A small drone steers in yaw by its motors and needs only a fixed vertical surface at the tail. Datum: y aft from the tail fitting's front, z up from the boom's axis, in mm.

- Foot: a nylon piece that ends at z 23 and y 76. A recess in its top, with its floor at z 18.8, has half widths of 1.6 at y 17, 3 from y 24 to 60, and 2.6 at y 73. The fin stands in it.
- Deck under the foot: the tail fitting's flat top, at z 10, which ends at y 77.
- Elevator behind and below: hinge at y 83, z −2.9, trailing edge at y 118, rising by 20°.
- The rear rotor's disc ends at y −20.
- Room: z to 157, y to 248.
- Side load: about 1.7 N at 20 m/s.
- Knocks in the parcel and on landing.
- 10,000 a year.

A fixed fin with under 2 N on it can be solid EPP foam, which bends in a knock and returns. It is steam-moulded, with the parting beside its middle plane.

It rises to z 127. The chord shrinks from 99 at the foot to about 65 near the top, 0.88 dm² in all. Sweeping the leading edge by 34° carries the area aft, where it has more leverage, and away from the rotor.

The side load acts about 49 above the foot, a moment of some 83 N mm. A tenon 5.8 thick drops 4.1 into the foot's recess, and the fin's shoulder rests on the rim round it, so the bond isn't only on a narrow edge.

Behind the foot the heel reaches down to z 10.5 and then slopes up. This uses the space there, yet stays about 7 clear of the raised elevator.

The part in build123d (millimetres):

```python
"""Fin."""

import math
from functools import cache
from build123d import *

DRAFT = 1  # of the cut under the fin
GLUE = 0.1  # bond line
TRAILING_EDGE, TAIL_EDGE = 2.4, 3  # of the wing and of the thinner tail: the least that beads fill
DECK_Z, FOOT_TOP, FIN_TOP = 10, 23, 127
FIN_LEAD, FIN_CHORD = 2, 103  # on the deck
FIN_LEAD_SWEEP, FIN_TRAIL_SWEEP = 34, 19.5
FIN_THICK = 0.052
FIN_TIP = ((5, 0, 0, 1), (3, 0.3, 0, 0.93), (1.5, 1, 0, 0.75), (0.4, 2.5, 0.3, 0.5), (0, 4, 1, 0.3))
FOOT_END, FIN_HEEL = 76, (110, 19)
FOOT_FLOOR = 18.8
FIN_TENON = ((1.6, 17), (3, 24), (3, 60), (2.6, 73))


def tan(degrees):
    return math.tan(math.radians(degrees))


def polygon(points, plane=Plane.XY, radius=0):
    """A sketch through corner points, with rounded corners if a radius is given."""
    with BuildSketch(plane) as sketch:
        Polygon(*points, align=None)
        if radius:
            fillet(sketch.vertices(), radius)
    return sketch.sketch


def both_sides(points):
    """An outline that is symmetric about its second axis, from one half."""
    return [*points, *((-u, v) for u, v in reversed(points) if u)]


def at_z(z):
    return Plane.XY.offset(z)


def aerofoil(plane, lead, trail, above, below, edge=TRAILING_EDGE, grow=0):
    """A section with the NACA four-digit thickness form and a blunt trailing edge, moved outward by grow; a shrunk one has its nose and tail cut off."""
    chord = trail - lead

    def point(u, high):
        s = u * u
        form = 2.969 * u - 1.26 * s - 3.516 * s**2 + 2.843 * s**3 - 1.036 * s**4
        return Vector(lead + chord * s, high * form + math.copysign(edge / 2, high) * s**3)

    sides, stations = [], (0, 0.06, 0.14, 0.25, 0.4, 0.55, 0.7, 0.85, 1) if grow >= 0 else (0.25, 0.4, 0.55, 0.7, 0.88)
    for high in (above, -below):
        ways = [(point(u + 1e-4, high) - point(u - 1e-4, high)) / 2e-4 for u in stations]
        outward = [Vector(-w.Y, w.X).normalized() * math.copysign(1, high) for w in ways]
        points = [point(u, high) + n * grow for u, n in zip(stations, outward)]
        sides.append(Edge.make_spline(points, [ways[0] * (1 + max(grow, 0) / 3), ways[-1]], parameters=list(stations), scale=False))
    return plane * Wire([*sides, *(Edge.make_line(sides[0] @ end, sides[1] @ end) for end in ((1,) if grow >= 0 else (0, 1)))])


def fin_section(z, grow=0, nose=0, tail=0, full=1):
    lead = FIN_LEAD + (z - DECK_Z) * tan(FIN_LEAD_SWEEP)
    trail = FIN_LEAD + FIN_CHORD + (z - DECK_Z) * tan(FIN_TRAIL_SWEEP)
    high = FIN_THICK * (trail - lead) * full
    return aerofoil(Plane((0, 0, z), x_dir=(0, 1, 0), z_dir=(0, 0, 1)), lead + nose, trail - tail, high, high, TAIL_EDGE * math.sqrt(full), grow)


@cache
def fin_skin():
    tip = [fin_section(FIN_TOP - inward, 0, nose, tail, full) for inward, nose, tail, full in FIN_TIP]
    return Solid.make_loft([fin_section(DECK_Z - 1), tip[0]], ruled=True).fuse(Solid.make_loft(tip))


with BuildPart() as fin:
    add(fin_skin())
    below = [(-10, 0), (150, 0), (150, FIN_HEEL[1] + 10), FIN_HEEL, (FOOT_END + GLUE, DECK_Z + 0.5), (FOOT_END + GLUE, FOOT_TOP), (-10, FOOT_TOP)]
    extrude(polygon(below, Plane.YZ), 8, both=True, taper=-DRAFT, mode=Mode.SUBTRACT)
    tenon = [(u - GLUE, v + (GLUE if v < FOOT_END / 2 else -GLUE)) for u, v in FIN_TENON]
    extrude(polygon(both_sides(tenon), at_z(FOOT_FLOOR + GLUE)), FOOT_TOP - FOOT_FLOOR + 0.4)

result = fin.part
```
